Where the couch's side skirt meets the front of the big machine housing, there is an inside corner down at the floor. It collects dirt and shoes. We want it closed with a smooth piece on the nurse's side.

The skirt's outer face is flat and vertical, 410 mm from the couch's centre line; 524 mm above the floor it begins to round over into its top. The housing's front is square to it. Its flat part narrows toward the floor: it reaches 813 mm from the centre line at 485 mm height, but only 547 mm at its lower edge, and beyond that the housing rounds back. A rubber seal 10 mm thick will stand in the joint and needs 4 mm of free room to the housing, because the two may shift a little. Housing covers end 44 mm above the floor.

A CT arm sweeps over this spot at no less than 600 mm height. Sideways, stay within the housing's half width of 1,030 mm. Spills and daily mopping are normal; one per machine.

I close the corner with a hollow shell of 4 mm flame-retardant ABS, thermoformed and painted like its neighbours. It is open at the back, toward the skirt and below.

Seen from above, its front runs slantwise, from about 210 mm ahead of the housing at the skirt to about 75 mm at its outer end, about 530 mm from the centre line. That is to replace a right-angled pocket by a shallow one a mop can follow.

The outer end stays at 530 mm over its whole height, because the housing's flat front reaches only 547 mm at the foot. An end at 785 mm would stand past that flat below about 410 mm height, by 238 mm at the foot, and shoes and dirt would get in behind it. At 530 mm the joint has flat housing behind it right down to the foot. I ask the seal's designer to bring the seal's outer end in from 795 to 540 mm, so that it stays on the flat too.

The roof meets the skirt at 518 mm or a little lower, still on its flat part, so the trimmed edge glues to a plane surface. It falls 5° outward, and spills run away from that joint. Outer top edges are rounded with 18 mm.

Roof and outer end also open by about 2° toward the housing, so the shell comes off its form in that direction. It stops 14 mm short of the housing for the seal, and 44 mm above the floor, level with the other covers.

The part in CadQuery (millimetres):

```python
"""Near bridging cover."""

from math import radians, tan
import cadquery as cq

HOUSING_FOOT = 44  # the covers end this far above the floor
SHELL_WALL = 4
BOND = 0.1
BRIDGE_FRONT = -195
BRIDGE_TIP = -75
BRIDGE_HALF = 530  # the housing's flat front ends at 547 at the foot
BRIDGE_TOP = 518
BRIDGE_FALL = 5
BRIDGE_BACK = -14
BRIDGE_R = 18
SKIRT_HALF = 410


def outline(points):
    """A closed wire through corners (x, y) or (x, y, radius)."""
    wire = cq.Wire.makePolygon([cq.Vector(p[0], p[1], 0) for p in points], close=True)
    for x, y, radius in (p for p in points if len(p) > 2):
        corner = cq.Workplane(obj=wire).vertices(cq.selectors.NearestToPointSelector((x, y, 0)))
        wire = wire.fillet2D(radius, corner.vals())
    return wire


def slab(x0, x1, y0, y1, z0, z1):
    return cq.Workplane(origin=(x0, y0, z0)).box(x1 - x0, y1 - y0, z1 - z0, centered=False)


def formed(skin, wall, *trim):
    """The sheet that lies between a skin and the same skin one wall further in, trimmed to a box."""
    return skin(0).intersect(slab(*trim)).cut(skin(wall))


def bridge_skin(wall):
    plan = outline([
        (BRIDGE_FRONT - 70, -(SKIRT_HALF - 50)),
        (BRIDGE_FRONT - 70, -(SKIRT_HALF - 14)),
        (BRIDGE_FRONT, -(SKIRT_HALF + 5), 40),
        (BRIDGE_TIP, -(BRIDGE_HALF - 3), 30),
        (20, -(BRIDGE_HALF + 1)),
        (20, -(SKIRT_HALF - 50)),
    ])
    if wall:
        plan = plan.offset2D(-wall, "intersection")[0]
    roof = cq.Plane(
        origin=(BRIDGE_BACK, -SKIRT_HALF, BRIDGE_TOP - wall),
        normal=(-tan(radians(2)), -tan(radians(BRIDGE_FALL)), 1),
    )
    return (
        cq.Workplane()
        .add(plan)
        .toPending()
        .extrude(600)
        .cut(cq.Workplane(roof).rect(2000, 2000).extrude(300))
        .faces(">Z")
        .edges()
        .filter(lambda e: e.Center().y < -(SKIRT_HALF - 25) and e.Center().x < 10)
        .fillet(BRIDGE_R - wall)
    )


cover = formed(bridge_skin, SHELL_WALL, -400, BRIDGE_BACK, -900, -(SKIRT_HALF + BOND), HOUSING_FOOT, 700)

result = cover
```
